- Fairs an aircraft's right fin into the boom below it. A tube and a screwed plate inside carry the tail's load; this part sees only air.
- Datum: the boom's top, on its centreline, at the plate's front end. The boom is 55 mm wide, its top falling 1.2° to each side and its long edges rounded to 8 mm, and ends 301 mm aft.
- Plate: 186 mm long, 24 wide, 6 high. A 27 mm round land lies 37 mm aft and 7 mm inboard, with a weld up to 3 mm high.
- From the land a 14 mm tube rises, with a 16 mm tube over it from 21 mm above the boom's top; per 100 mm up they go 105 inboard and 22 aft.
- The fin ends 39 mm inboard and 30 mm up, tilted 44° from level. Its section runs from 11 mm ahead to 285 mm aft and is 35 mm thick.
- Two leads, up to 3 mm thick, leave a plug 111 mm aft and go up into the fin.
- Sun and rain. 60 a year.

A twisted blend with a slanting bore, wanted 60 times a year, does not justify a forming tool. I print it in PETG, standing on its flat sole, with support under the inboard side, which leans out to about 28° from level. Then I paint it against the sun.

The sole is 325 mm long and about 47 mm wide, so it stays within the width of the 55 mm boom. But the boom's top is only about 39 mm wide between its rounded edges, and falls 1.2° to each side: over the edges the sole's rim hangs up to 1.5 mm clear, and rain could creep in to the plug. A sole hollowed to match would need support in the print and still leave a seam, so I keep it flat and close the gap with a bead of neutral silicone, run all round the rim and smoothed in once the tail is screwed on. Neutral silicone gives off no acid that would attack the plug's contacts. The bead goes on after the paint, which wouldn't hold on it, and is slit and renewed whenever the tail comes off. The part rises straight for 2.5 mm, then runs in straight lines to the fin's section.

Underneath, a pocket clears the plate by 0.4 mm all round. The pocket is also cut along the tube's slant, because the plate slides in along that line. The tube's bore is 16.4 mm, and a 27 mm recess leaves room for the weld. A 9 mm way, with a small chamber above the plug, lets the leads turn up into the fin.

The model, in CadQuery:

```python
"""Right fin foot, mirrored from the left one. x points forward and z up; the brief's datum lies at x = -1214, y = 0, z = 0."""

import math
import cadquery as cq

BOND = 0.09  # each piece's share of a glue line
GAP = 0.2  # frames to the skins, and tubes to their holes
BED = 2 * BOND  # ribs, blocks and plates on the inside of a skin
EDGE_LAND = 1.5  # half the thickness of a trailing edge
BOOM_Y = 650
TAIL_PLUG = (10, 12, 6)
TAIL_FORM = (0.04, 0.09, 0.27, 0.07)
TAIL_Y = 222
TAIL_Z = 406
FIN_LEAN = 44
CORNER_LEG = 56
FIN_SPAN, FIN_ROOT = 485, (-1203, 296)  # nose and chord
TAIL_SPAR_D = 16
TOP_SPAR_X = -1338
FIN_SPAR = ((TOP_SPAR_X, -CORNER_LEG, 0), (-1254, 503, 4.5))
STUB_L = 90
FOOT_NOSE, FOOT_CHORD, FOOT_FORM, FOOT_LAND, FOOT_SOLE = -1180, 325, (0.004, 0.09, 0.27, 0.012), 20.5, 2.5
FOOT_BOLT_X = (-1224, -1390)
FOOT_WAY_X = -1325
FOOT_WAY_D = 9
FOOT_PLATE, STUB_LAND = (186, 24, 6), 27

# x forward, y out of the fin's upper skin, z up the fin to its corner
LEAN = math.radians(FIN_LEAN)
AT_FIN = cq.Plane((0, TAIL_Y - BOOM_Y, TAIL_Z), (1, 0, 0), (0, -math.cos(LEAN), math.sin(LEAN)))


def on_fin(x, y, z):
    """A point of the fin, y along its span."""
    return AT_FIN.toWorldCoords((x, z, -CORNER_LEG - y))


SPAR_TOP, SPAR_END = (on_fin(*point) for point in FIN_SPAR)
SPAR_WAY = (SPAR_END - SPAR_TOP).normalized()  # down the fin's spar
STUB_AT = SPAR_TOP + SPAR_WAY * ((FOOT_PLATE[2] - SPAR_TOP.z) / SPAR_WAY.z)


def section(workplane, nose, chord, form, land):
    """A symmetric section: a curved nose, straight runs and a blunt trailing edge."""
    fullness, crest, straight, slope = form
    poles = [
        (0, 0),
        (0, fullness * chord + land),
        *((share * chord, land + slope * chord * (1 - share)) for share in (crest, straight)),
    ]
    upper = [(nose - back, high) for back, high in poles]
    lower = [(nose - back, -high) for back, high in poles]
    return (
        workplane.moveTo(*upper[0])
        .bezier(upper[1:], includeCurrent=True)
        .lineTo(nose - chord, land)
        .lineTo(nose - chord, -land)
        .lineTo(*lower[3])
        .bezier([lower[2], lower[1], lower[0]], includeCurrent=True)
        .close()
    )


def fin_plane(y):
    """Across the fin, so far along its span."""
    return cq.Workplane(AT_FIN).workplane(offset=-CORNER_LEG - y)


def foot_section(z):
    return section(cq.Workplane(origin=(0, 0, z)), FOOT_NOSE, FOOT_CHORD, FOOT_FORM, FOOT_LAND)


def foot_pocket(spare):
    """Room for the foot plate, from its top down."""
    top, depth = FOOT_PLATE[2] + BED, 2 * FOOT_PLATE[2]
    stub = cq.Workplane(origin=(STUB_AT.x, STUB_AT.y, top)).circle(STUB_LAND / 2 + spare).extrude(-depth)
    return (
        cq.Workplane(origin=(sum(FOOT_BOLT_X) / 2, 0, top))
        .rect(FOOT_PLATE[0] + 2 * spare, FOOT_PLATE[1] + 2 * spare)
        .extrude(-depth)
        .edges("|Z")
        .fillet(5)
        .union(stub)
    )


def make_left_fin_foot():
    """Blends the fin into the boom's shoulder; the foot plate slides into its sole along the spar."""
    fin_end = section(fin_plane(FIN_SPAN + BOND), *FIN_ROOT, TAIL_FORM, EDGE_LAND)
    blend = cq.Solid.makeLoft([fin_end.val(), foot_section(FOOT_SOLE).val()], True)
    foot = foot_section(0).extrude(FOOT_SOLE)  # flat for printing; silicone closes its rim to the boom's rounded edges
    foot = foot.union(cq.Workplane(obj=blend))

    pocket = foot_pocket(2 * GAP)
    slide = cq.Solid.extrudeLinear(pocket.faces(">Z").val(), SPAR_WAY * (2 * FOOT_PLATE[2]))
    foot = foot.cut(pocket).cut(cq.Workplane(obj=slide))

    # room for the weld
    weld = cq.Workplane(origin=(STUB_AT.x, STUB_AT.y, 0)).circle(STUB_LAND / 2).extrude(FOOT_PLATE[2] + 3)
    spar = cq.Solid.makeCylinder(TAIL_SPAR_D / 2 + GAP, STUB_L, STUB_AT + SPAR_WAY * FOOT_PLATE[2], SPAR_WAY * -1)
    way = fin_plane(FIN_SPAN - 1).moveTo(FOOT_WAY_X, 6).circle(FOOT_WAY_D / 2).extrude(-40)
    # room for the leads to turn
    turn = cq.Workplane(origin=(FOOT_WAY_X, -5, TAIL_PLUG[2] - 2)).box(13, 12, 7, centered=(True, True, False))
    return foot.cut(weld).cut(cq.Workplane(obj=spar)).cut(way).cut(turn)


result = make_left_fin_foot().mirror("XZ")
```
